- Holds an echo sounder upright in a boat's bottom and keeps the water out round it. The sounder must lift out from above.
- Datum: the hull's inner face, on the sounder's axis. The hull is 3 mm ABS with a 58.2 mm hole.
- Sounder: body 50 mm across, flange 78 mm across. The flange's underside is 31 mm above the sounding face, which must lie flush with the hull's outside.
- The flange has four holes for M4 screws on a 68 mm circle, at 45 degrees to the centreline. The screws reach 6 mm below it.
- The waterline is up to about 75 mm above the flange.
- Sounder mass 0.84 kg; it must hold at five times its weight, 41 N.
- Fresh water; 150 a year.

The joint to the hull stays under water for good, so I make the well of ABS and glue it to the ABS hull. It is turned from tube.

The sounder fixes the height: 31 mm less the 3 mm hull is 28 mm. The bore is 50.5 mm, so the body slides out freely.

Below, a spigot 58 mm across and 2.5 mm long centres the well in the hull's hole and stops 0.5 mm short of the outside. The foot round it gives about 2,100 mm² of glue.

On top, a face groove 2.75 mm wide and 1.5 mm deep takes a 54 x 2 mm O-ring and squeezes it by a quarter. It lies inside the screws, so no water reaches their holes.

Four holes, 5 mm wide and 10 mm deep, take M4 heat-set inserts. They leave 2.5 mm to the outside and 2.1 mm to the groove.

The model, in build123d:

```python
"""Sounder well."""

import math
from build123d import *

INSERT_HOLE, INSERT_DEEP = 5, 10  # for M4 heat-set inserts
WELL_D = 78
WELL_BORE = 50.5
WELL_H = 28
WELL_PCD = 68
WELL_SPIGOT_D = 58
SPIGOT_H = 2.5
RING_BORE, RING_CORD, RING_GROOVE_W, RING_GROOVE_H = 54, 2, 2.75, 1.5


def circle(diameter, count, start=0):
    return [(diameter / 2 * math.cos(a := math.radians(start + 360 * k / count)), diameter / 2 * math.sin(a)) for k in range(count)]


WELL_SCREWS = circle(WELL_PCD, 4, 45)


def turned(profile):
    """A round piece from the corners (radius, z) of its section."""
    with BuildPart() as piece:
        with BuildSketch(Plane.XZ):
            Polygon(*profile, align=None)
        revolve(axis=Axis.Z)
    return piece.part


RING_GROOVE_R = RING_BORE / 2 + RING_CORD / 2
WELL_OUTSIDE = [(WELL_D / 2 - 0.5, WELL_H), (WELL_D / 2, WELL_H - 0.5), (WELL_D / 2, 0)]
WELL_INSIDE = [(WELL_BORE / 2 + 0.3, WELL_H), (WELL_BORE / 2, WELL_H - 0.3), (WELL_BORE / 2, -SPIGOT_H)]

near, far = RING_GROOVE_R - RING_GROOVE_W / 2, RING_GROOVE_R + RING_GROOVE_W / 2
with BuildPart() as well:
    add(turned([*reversed(WELL_OUTSIDE), (far, WELL_H), (far, WELL_H - RING_GROOVE_H), (near, WELL_H - RING_GROOVE_H), (near, WELL_H), *WELL_INSIDE,
                (WELL_SPIGOT_D / 2, -SPIGOT_H), (WELL_SPIGOT_D / 2, 0)]))
    with Locations(*[(x, y, WELL_H) for x, y in WELL_SCREWS]):
        Hole(INSERT_HOLE / 2, INSERT_DEEP)

result = well.part
```
